Needed: 50,000 mounting rails a year for a dry indoor distribution board, each to carry modular devices with EN 60715 feet for the 35 x 7.5 mm top-hat profile; their slots are 1.3 mm wide at the narrowest and their hooks reach up to 1.7 mm in behind the rail's edges. From the rail's middle (x right, y up), the devices and their end stops can reach from x = -202.4 to 191.4, three supports 18 mm wide carry the rail's back at x = -200, -10 and 200, and the outer two hold M4 nuts at y = -7.5. A fitter presses on terminal screws anywhere along the row with up to 150 N, and the case walls are 428 mm apart.

The feet settle the profile: 35 mm wide, 7.5 mm deep and 27 mm over the trough. The sheet is 1 mm, because with 70 µm of powder on both faces the lips are 1.14 mm thick and still enter a 1.3 mm slot. Bends of 0.8 mm inside radius leave 3.2 mm of flat behind each lip for the hooks.

The section is constant, so DC01 strip is pierced flat and then roll-formed.

The worst thrust falls in the middle of the 210 mm span: 150 × 210 / 4 = 7,900 N·mm. The section modulus, with the bends rounded, is about 66 mm³, so the stress is about 120 MPa, below the 140 MPa or more at which DC01 yields. The rail sags by about 0.4 mm. Its twist under terminals above and below it is to be tested.

A length of 416 mm covers the row and both stops, and leaves 8 mm from each fixing screw's axis to the rail's end. The two fixing holes are 4.5 mm; four spare ones lie on the centre line.

CAD program (CadQuery, mm):

```python
"""DIN rail. EN 60715 top hat 35 x 7.5; the lips' front face is at Z = 0."""

import cadquery as cq

SHEET = 1.0
ROW_Z = 90.5
M4_CLEAR = 4.5
RAIL_W = 35
RAIL_H = 7.5
RAIL_TROUGH = 27
RAIL_R = 0.8
RAIL_L = 416
RAIL_SCREW_X = 200
RAIL_SCREW_Z = 83
RAIL_SPARE_X = (-185, -158, -104, -49)

lip, outer = RAIL_W / 2, RAIL_TROUGH / 2
inner = outer - SHEET

# section in (Y, Z)
rail = (
    cq.Workplane("YZ")
    .polyline([
        (-lip, 0), (-inner, 0), (-inner, SHEET - RAIL_H), (inner, SHEET - RAIL_H), (inner, 0), (lip, 0),
        (lip, -SHEET), (outer, -SHEET), (outer, -RAIL_H), (-outer, -RAIL_H), (-outer, -SHEET), (-lip, -SHEET),
    ])
    .close()
    .extrude(RAIL_L / 2, both=True)
)

# inside of the bends, then outside
rail = (
    rail.edges("|X")
    .filter(lambda e: abs(e.Center().y) < lip - SHEET and SHEET / 2 - RAIL_H < e.Center().z < -SHEET / 2)
    .fillet(RAIL_R)
)
rail = (
    rail.edges("|X")
    .filter(lambda e: abs(e.Center().y) < lip - SHEET and not SHEET / 2 - RAIL_H < e.Center().z < -SHEET / 2)
    .fillet(RAIL_R + SHEET)
)

screws = [(side * RAIL_SCREW_X, RAIL_SCREW_Z - ROW_Z) for side in (-1, 1)]
spares = [(x, 0) for x in RAIL_SPARE_X]  # spare fixing holes
holes = (
    cq.Workplane("XY")
    .workplane(offset=-RAIL_H)
    .pushPoints(screws + spares)
    .circle(M4_CLEAR / 2)
    .extrude(SHEET)
)

result = rail.cut(holes)
```
